Behind each elbow of a toy robot a plain round peg is left standing, with the mark of its mould gate on the end. It wants a coloured cap.
- The peg is 3.4 mm across and 5.5 mm long, with a small lead-in, and stands on a nearly flat face. The face falls 0.1 mm to each side, and on the outer side it ends 2.1 mm from the peg's axis. Its edge is rounded by 0.6 mm.
- The cap should sit down on that face with no visible gap and cover the whole peg.
- A child pushes it on with a thumb, without glue. It must not fall off in play, and about 17 N should free it.
- It carries no load. The side of the elbow lies 3.5 mm from the peg's axis, and nothing else limits the cap's outside, but it must have no sharp edge.
- 400,000 a year, two for each robot.

This is a small ABS moulding, 7 mm across and 9 mm long, with a nearly hemispherical end. At that width it clears the side of the elbow by about 0.1 mm, because the elbow is round and ends just short of the cap's nearest line.

The rim's outer edge is rounded by 0.3 mm. On the outer side the rim hangs 1.4 mm past the face, where a finger meets it, and a square edge would be sharp there. The mould parts where the round begins.

The seat misses its need: a gap shows under the rim. On the outer side the face's rounded edge begins 1.5 mm from the peg's axis, inside the peg's own radius of 1.7 mm. The gap there opens from about 0.2 mm at the hole to 0.7 mm where the face ends, and no round cap can close it. The peg needs a round foot, 6.4 mm across like the flat of the rounded rim and 1 mm thick, with its top level with the crest of the face and its lower edge rounded by 0.3 mm. If that top falls half a degree to each side for its mould, 0.03 mm stays under the rim, too little to see. The foot belongs to the piece that carries the peg, and is asked of that piece's designer. Until it is there, the gap stays.

The hole is 3.45 mm wide, 0.05 mm over the peg. A hole tight all round would be loose in one batch and immovable in the next. Three short crush ribs do the gripping instead, 0.09 mm tight, and only near the peg's tip. The cap slides on straight before the thumb has to push.

The hole goes on to 6.8 mm, so the peg never touches bottom and the cap always meets the face. The extra depth also takes plastic out of the thick end, where a sink mark would show. The mould opens along the hole, and the gate is at the rim.

The model, in CadQuery:

```python
"""Elbow cap."""

import cadquery as cq

SLIP, GRIP = 0.05, 0.09  # a pressed peg is SLIP smaller than its socket, and GRIP larger than the circle of its crush ribs
BITE, LAND = 0.8, 0.3  # each rib bears only so long and so wide: a thumb seats or frees a peg with about 17 N
RIB_ANGLES = (80, 200, 320)
LEAD = 0.3  # lead-in chamfer
CAP_D = 7
CAP_LENGTH = 9
CAP_PEG = 3.4


def spun(corners):
    """A revolve of corners (radius, level) about the Y axis."""
    return cq.Workplane("XY").polyline(corners).close().revolve(360, (0, 0, 0), (0, 1, 0))


def socket(d, tip, end):
    """A hole that guides a peg of diameter d, with three crush ribs that grip it just short of its tip. The hole ends at end."""
    r, start = (d + SLIP) / 2, tip - (LEAD + BITE)
    ramp, crest = start - 0.5, (d - GRIP) / 2
    ribs = (
        cq.Workplane("XZ")
        .workplane(offset=-ramp)
        .polarArray(r, RIB_ANGLES[0], 360, len(RIB_ANGLES))
        .rect(1, LAND)
        .extrude(-(end + 1 - ramp))
        .cut(spun([(0, ramp), (r + 0.05, ramp), (crest, start), (crest, end + 1), (0, end + 1)]))
    )
    return spun([(0, 0), (r + 0.2, 0), (r, 0.2), (r, end), (0, end)]).cut(ribs)


r = CAP_D / 2
profile = (
    cq.Sketch()
    .polygon([(0, 0), (r, 0), (r - 0.2, CAP_LENGTH), (0, CAP_LENGTH), (0, 0)])
    .vertices(">X")
    .fillet(0.3)  # the rim's edge lies bare, so it is rounded
    .reset()
    .vertices(">XY")
    .fillet(r - 0.4)
    .reset()
)

result = (
    cq.Workplane("XY")
    .placeSketch(profile)
    .revolve(360, (0, 0, 0), (0, 1, 0))
    .cut(socket(CAP_PEG, 5.5, 6.8))
)
```
